A small robot arm is keyed to a gearbox shaft by a round hub. We need a cover for the hub that also keeps it from sliding off the shaft.

Datum is the arm plate's front face, with distances along the shaft. The hub is 32 mm in diameter and 11 mm high. The 12 mm shaft ends at 10.5 mm, just inside the hub, and has an M4 thread 10 mm deep in its end. Cover, hub and arm turn together through 180°.

The key carries the torque. Along the shaft, count on a 50 N tug from someone cleaning. Sugar dust gets everywhere, and the cover is in full view of customers, in yellow. It comes off for service with one tool. 200 a year.

One piece can do both jobs if the screw clamps it against the hub's end. The cap is a cup with a 3 mm crown and a 4.5 mm hole for an M4 × 10 button-head screw. The shaft ends 0.5 mm below the hub, so tightening presses the crown on the hub and not on the shaft. The screw still has 10 − 3 − 0.5 = 6.5 mm of thread.

The skirt is 2 mm thick with a 32.6 mm bore, 0.3 mm clear of the hub all round. It stops 0.5 mm short of the arm plate, so the crown always seats first and the gap stays too small for much dust.

It is printed in PA12 powder: tough, and no mould for 200 a year. Tightening loads the crown far more than the tug does. At 0.3 N m the M4 screw pulls with about 0.3 / (0.2 × 0.004) = 375 N, and with the whole tug on top the crown bears (375 + 50) / 29.5 mm² = 14 MPa under the screw head; PA12 yields at about 45 MPa. The 3 N m usual for M4 in steel would give 127 MPa and crush it, so tighten to 0.3 N m and hold the screw with threadlocker. A 4 mm radius round the front wipes clean.

The part in build123d (millimetres):

```python
"""Shoulder cap."""

from math import cos, radians, sin
from build123d import *

CLEAR = {3: 3.4, 4: 4.5, 5: 5.5, 6: 6.6, 8: 9}  # clearance holes, ISO 273 medium


def polar(r, angle, centre=(0, 0)):
    return (centre[0] + r * cos(radians(angle)), centre[1] + r * sin(radians(angle)))


def circle_of(count, r, start=0, centre=(0, 0)):
    return [polar(r, start + 360 * k / count, centre) for k in range(count)]


def outline(*points):
    """A polygon; a third number rounds that corner."""
    with BuildSketch() as sketch:
        Polygon(*[p[:2] for p in points], align=None)
        for u, v, r in (p for p in points if len(p) == 3 and p[2]):
            fillet(sketch.vertices().sort_by_distance((u, v, 0))[0], r)
    return sketch.sketch


def turned(*profile, mode=Mode.ADD, at=Location()):
    """Revolves (radius, z) points about z."""
    add(at * Solid.revolve((Plane.XZ * outline(*profile)).face(), 360, Axis.Z), mode=mode)


LARGE_GEAR = {"motor": 57, "long": 56, "gear": 57, "gear long": 52, "pilot": 30, "screw": 4, "holes": circle_of(4, 23.5, 45), "shaft": 12, "key": (4, 7.8), "collar": 10, "end": 4, "ratio": 10}
HUB = 11
LARGE_HUB = (32, circle_of(3, 11.5, 60))
g = LARGE_GEAR
hub = LARGE_HUB

with BuildPart() as part:
    r, hole = hub[0] / 2 + 0.3, CLEAR[g["end"]] / 2
    turned((r, 0.5), (r + 2, 0.5), (r + 2, HUB + 3, 4), (hole, HUB + 3), (hole, HUB), (r, HUB))

result = part.part
```
